Needed: 3,000 closures a year for the rear of a gripper's air cylinder. Heights run forward from the face that rests on the retaining ring.
- Housing: a 34.04 mm bore, with a shoulder 3.9 mm ahead and a 32.9 mm bore beyond it. A 31 × 1.5 O-ring seals the 34.04 mm bore.
- Retaining ring: DIN 472, 34 × 1.5, behind the datum. Its lugs reach in to radius 12.3 mm.
- Robot spigot: its flat face lies 2.1 mm behind the datum and must not be touched.
- Piston stack: its 28 mm rear end lands 1.8 mm ahead of the datum, on a foot 18 mm across, with up to 508 N and no cushion.
- Air pressure up to 0.7 MPa, which pushes rearward with 637 N.
- Fitters remove it by hand for seal changes and must not be able to refit it backwards.

The piston stack lands only 1.8 mm ahead of the ring, while the seal needs a thicker rim. A cup solves this: the rim is 3.8 mm thick, and the stack nests inside a 29 mm recess with a 1.8 mm floor. The rim leaves 0.1 mm of end play before the shoulder, so the retaining ring can always seat.

Behind the floor, a boss 22 mm across and 1.9 mm high backs the 18 mm landing area, making it 3.7 mm thick. The boss passes inside the ring's lugs, stays 0.2 mm clear of the spigot and gives pliers a grip. The gap round it is only 6 mm wide, too narrow for fingertips, so once the ring is out the fitter draws the cover with flat-nosed pliers.

The O-ring groove is 31.5 mm across at its floor, for 15% of squeeze. Round the cup stands a collar 31 mm across and 0.5 mm high. Fitted backwards, it would stand in the ring's way and the error would show.

Every feature is round, so the cover is turned from 6061-T6 bar and anodised.

The model, in FreeCAD:

```python
"""Rear cover."""

import FreeCAD as App
import Part
from FreeCAD import Vector

EDGE, FINE_EDGE = 0.3, 0.2  # broken edges and lead-ins; the finer one stands beside narrow lands
RECESS_DEEP = 2.2
RING_Z = 2.6
COVER_GROOVE = (31.5, 1.85)
COVER_D, COVER_T, COVER_BOSS_D, COVER_LAND = 33.92, 3.8, 22, 1.2  # the land lies behind the seal
CUP_D, CUP_FLOOR = 29, 1.8  # the piston stack's rear end nests in the cover
COLLAR_D, COLLAR_H = 31, 0.5  # round the cup: on a reversed cover it stands in the ring's way
RING_T = 1.5
COVER_Z = RING_Z + RING_T  # the face that lies on the ring; this, RING_Z and RECESS_DEEP count from the housing's rear face
COVER_BOSS_H = COVER_Z - RECESS_DEEP
COVER_SEAL_Z = COVER_LAND + COVER_GROOVE[1] / 2

cover = Part.makeCylinder(COVER_D / 2, COVER_T)
cover = cover.makeChamfer(FINE_EDGE, [e for e in cover.Edges if isinstance(e.Curve, Part.Circle)])
groove_start = Vector(0, 0, COVER_SEAL_Z - COVER_GROOVE[1] / 2)
groove = Part.makeCylinder(COVER_D, COVER_GROOVE[1], groove_start)
groove = groove.cut(Part.makeCylinder(COVER_GROOVE[0] / 2, COVER_GROOVE[1], groove_start))
cover = cover.cut(groove)

# Collar and cup
cover = cover.fuse(Part.makeCylinder(COLLAR_D / 2, COLLAR_H, Vector(0, 0, COVER_T)))
cover = cover.cut(Part.makeCylinder(CUP_D / 2, COVER_T, Vector(0, 0, CUP_FLOOR))).removeSplitter()
rim = [e for e in cover.Edges if abs(e.CenterOfMass.z - (COVER_T + COLLAR_H)) < 0.001]
cover = cover.makeChamfer(FINE_EDGE, rim)

# Boss inside the retaining ring: it takes the piston's blow and gives a grip
boss = Part.makeCylinder(COVER_BOSS_D / 2, COVER_BOSS_H, Vector(0, 0, -COVER_BOSS_H))
cover = cover.fuse(boss).removeSplitter()
boss_edge = [e for e in cover.Edges if abs(e.CenterOfMass.z + COVER_BOSS_H) < 0.001]
cover = cover.makeChamfer(EDGE, boss_edge)

result = cover
Part.show(result)
```
